- The lower half of a slide-in battery pack for a toy quadcopter. It locks the pack in the aircraft and releases it when thumb and finger pinch the tail.
- Measured in mm from the middle of the pack's rear face: Y toward the nose, Z up.
- Bay: 26.4 wide, its floor at Z -6.45 and 1.0 thick, from Y 9 forward. A window 9 wide in the floor spans Y 11.35 to 14.2.
- Upper half: 26 x 47 outside, joint at Z 0, walls 1.2. A cross wall in it, 10 wide, comes down to Z 0 at Y 7.3 to 8.3.
- Cell: hangs from the upper half, 20 wide, Y 9 to 41, underside with film at Z -3.45. Nothing may press on it.
- Socket: 6.4 x 4, centre X 4.5, Z 0, face at Y 47; ears 9.6 wide, 1 thick, from Y 44.75; pushed with about 11 N.
- Release force: 15 N at most.
- 200,000 a year, more as spares; never reopened.

A latch moulded into the floor saves a spring and a loose part. I free a tongue 14 mm wide and 1.2 thick, rooted at Y 23. The thumb pad sits at Y 5.6, outside the bay, and the catch at Y 11.5 drops 0.7 mm into the window. The catch is square behind and has a 25 degree ramp in front, so it clicks in and does not slip out.

Lifting it takes 4 to 5 N at the pad. The root then sees 4.7 N x 17.4 mm / 3.36 mm³ = 24 MPa, which ABS stands. A lug on the tongue meets the upper half's cross wall after 1.5 mm, before the tongue can touch the cell.

Injection moulding forms all this with an open-and-shut tool. Inner ribs keep the cell in place, and six tongues on them rise 1.3 mm past the joint to guide the upper half while the two are welded. Two more ribs back the socket's ears against the push of the plug, and a cross rib shields the cell from the socket.

A flat rim gives an ultrasonic weld no ridge to melt. So I mould the rim 0.15 mm below the joint, with a ridge 0.6 wide and 0.3 high along the middle of the wall, left out at the socket. Its melt makes up the height: 0.6 x 0.3 / 2 = 0.09 mm², a bead 0.6 wide and 0.15 high.

The model, in CadQuery:

```python
"""Pack tray."""

import math
import cadquery as cq

CASE_WALL = 1.2  # the pack's sides and floor
RIB = 1.0
DRAFT = 0.6  # degrees
PACK_W, PACK_H, PACK_L, PACK_EDGE = 26, 12.5, 47, 0.8
LID_T = 1.1  # the lid's top
LOCATOR_H, LOCATOR_PLAY = 1.3, 0.05  # tongues on the tray's ribs guide the lid in the weld
DIRECTOR = (0.6, 0.3)  # wide, high: the ridge on the tray's rim that melts in the ultrasonic weld
MELT_FILM = DIRECTOR[1] / 2  # what its melt, a bead as wide as it, adds to the rim
SIDE_GROOVE_Y, SIDE_GROOVE = 7.3, (2.4, 0.15)  # wide, deep
TONGUE_W, TONGUE_TIP, TONGUE_ROOT, TONGUE_SLOT = 14, 2.5, 23, 1.0
PAD_Y, PAD_D, PAD_H = 5.6, 5.8, 1.5
CATCH_Y, CATCH_W, CATCH_H, CATCH_CREST, CATCH_IN = 11.5, 8, 0.9, 0.6, 25  # square behind; the last is its ramp, in degrees
LUG_Y, TONGUE_LIFT = 7.5, 1.5  # a lug on the tongue meets the lid's cross wall before the tongue reaches the cell
CELL_W = 20
CELL_L = 30
CELL_Y = 9
PLUG_X = 4.5
PLUG_W = 6.4
PLUG_EARS = 9.6
EAR_T = 1.0
SOCKET_H, SOCKET_L = 4, 4.4


def slope(height, draft=DRAFT):
    return abs(height) * math.tan(math.radians(draft))


def both(x, y):
    return (x, y), (-x, y)


def Post(d, root, tip, draft=DRAFT):
    """A round along Z: diameter d at its tip, wider at its root by the draft."""
    height = abs(root - tip)
    solid = cq.Solid.makeCone(d / 2, d / 2 + slope(height, draft), height, cq.Vector(0, 0, tip), cq.Vector(0, 0, root - tip))
    return cq.Workplane(obj=solid)


def Slab(xs, ys, root, tip, corner=0, draft=DRAFT):
    """A block along Z: it spans xs and ys at its tip, with round corners, and is larger at its root by the draft."""
    wires = []
    for z, more in ((root, slope(root - tip, draft)), (tip, 0)):
        wire = (
            cq.Workplane("XY", origin=(sum(xs) / 2, sum(ys) / 2, z))
            .rect(abs(xs[1] - xs[0]) + 2 * more, abs(ys[1] - ys[0]) + 2 * more)
            .val()
        )
        wires.append(wire.fillet2D(corner + more, wire.Vertices()) if corner else wire)
    return cq.Workplane(obj=cq.Solid.makeLoft(wires, True))


def span(width, middle=0):
    return middle - width / 2, middle + width / 2


def pack_body(side, wall=0.0, floor=0.0):
    """One half of the pack's case; with wall and floor, the room inside."""
    inset = wall + 0.07
    half = (
        Slab(span(PACK_W - 2 * inset), (inset, PACK_L - inset), 0, side * (PACK_H / 2 - floor), corner=PACK_EDGE + 0.2 - wall / 2)
        .faces(">Z" if side > 0 else "<Z")
        .edges()
        .fillet(PACK_EDGE - wall / 2)
    )
    if not wall:
        for x, y in both(PACK_W / 2, SIDE_GROOVE_Y):
            half = half.cut(Slab(span(2 * SIDE_GROOVE[1], x), span(SIDE_GROOVE[0], y), side * PACK_H / 2, side * 1.4))
    return half


def socket_window(side):
    return Slab(span(PLUG_W + 0.1, PLUG_X), (PACK_L - 2, PACK_L + 0.3), 0, side * (SOCKET_H / 2 + 0.05))


def pack_tray_outside():
    bottom = -PACK_H / 2
    inner, outer = TONGUE_W / 2, TONGUE_W / 2 + TONGUE_SLOT
    slot = (  # frees the tongue
        cq.Workplane("XY", origin=(0, 0, bottom))
        .polyline(
            [
                (-outer, TONGUE_ROOT),
                (-outer, TONGUE_TIP - TONGUE_SLOT),
                (outer, TONGUE_TIP - TONGUE_SLOT),
                (outer, TONGUE_ROOT),
                (inner, TONGUE_ROOT),
                (inner, TONGUE_TIP),
                (-inner, TONGUE_TIP),
                (-inner, TONGUE_ROOT),
            ]
        )
        .close()
        .extrude(CASE_WALL + 0.3)
    )
    # thumb pad: a ring round a dish
    pad = Post(PAD_D - 0.3, bottom, bottom - PAD_H, draft=5).translate((0, PAD_Y, 0))
    dish = Post(PAD_D - 3, bottom - PAD_H, bottom - 0.3, draft=20).translate((0, PAD_Y, 0))
    # the catch: a long ramp going in, square coming out
    crest, front = bottom - CATCH_H, CATCH_Y + CATCH_CREST
    catch = (
        cq.Workplane("YZ")
        .polyline([(CATCH_Y, bottom), (CATCH_Y, crest), (front, crest), (front + slope(CATCH_H, 90 - CATCH_IN), bottom)])
        .close()
        .extrude(CATCH_W / 2, both=True)
    )
    return pack_body(-1).cut(slot).union(pad).cut(dish).union(catch)


def pack_tray_room():
    """The room inside, and the same reaching above the seam, past the ribs"""
    floor, wall, clear = CASE_WALL - PACK_H / 2, PACK_W / 2 - CASE_WALL, LOCATOR_PLAY + slope(LOCATOR_H + PACK_H / 2 - LID_T)
    room = (
        Slab(span(40), span(PACK_L + 12, PACK_L / 2), 0, 3, draft=0)
        .union(pack_body(-1, CASE_WALL, CASE_WALL))
        .union(socket_window(-1))
    )
    for hand in (1, -1):
        for y in span(CELL_L - 8, CELL_Y + CELL_L / 2):  # ribs that locate the cell, and the lid across
            room = room.cut(Slab((hand * (CELL_W / 2 + 0.5), hand * (wall + 0.4)), span(CASE_WALL, y), floor - 0.3, 0))
            room = room.cut(Slab((hand * (CELL_W / 2 + 0.55), hand * (wall - clear)), span(LID_T, y), 0, LOCATOR_H))
        end = PACK_L / 2 + hand * (PACK_L / 2 - CASE_WALL)  # ribs that locate the lid lengthwise
        room = room.cut(Slab(span(CASE_WALL, -CELL_W / 2), (end - hand * 1.3, end + hand * 0.4), floor - 0.3, 0))
        room = room.cut(Slab(span(LID_T, -CELL_W / 2), (end - hand * 1.25, end - hand * clear), 0, LOCATOR_H))
        ear = PACK_L - CASE_WALL - EAR_T - 0.15
        room = room.cut(Slab(span(1.2, PLUG_X + hand * (PLUG_W / 2 + 0.8)), (ear - 1.4, ear), floor - 0.3, 1.5))  # backs the socket's ear
    room = room.cut(Slab(span(PLUG_EARS, PLUG_X), span(RIB, PACK_L - SOCKET_L - 0.8), floor - 0.3, SOCKET_H / 2 + 0.45))  # shields the cell from the socket
    return room.cut(Slab(span(5), span(RIB, LUG_Y), floor - 0.3, -TONGUE_LIFT))  # the tongue's stop lug


def pack_tray_room_as_moulded():
    """The tray's rim is moulded lower, with the energy director on it. The ultrasonic weld melts that into a bead, which makes up the height"""
    (width, height), rim, crest, inner = DIRECTOR, -MELT_FILM, CASE_WALL / 2, CASE_WALL + LOCATOR_PLAY
    film = Slab(span(40), span(PACK_L + 12, PACK_L / 2), 0, rim, draft=0).cut(
        Slab(span(PACK_W - 2 * inner), (inner, PACK_L - inner), 0, rim, corner=0.4, draft=0)
    )
    ridge, hollow = (
        Slab(span(PACK_W - 2 * inset), (inset, PACK_L - inset), root, tip, corner=PACK_EDGE + 0.35 - inset, draft=43)
        for inset, root, tip in ((crest - 0.02, rim, rim + height), (crest + width / 2, rim + height, rim))
    )
    director = ridge.cut(hollow).cut(
        Slab(span(PLUG_W + 2 * width, PLUG_X), span(2 * CASE_WALL, PACK_L), rim + height, rim)  # none at the socket
    )
    return pack_tray_room().union(film).cut(director)


tray = (
    pack_tray_outside()
    .union(Slab(span(PACK_W), (0, PACK_L), 0, 2.6, draft=0))  # stock for what reaches above the seam
    .cut(pack_tray_room_as_moulded())
)

result = tray
```
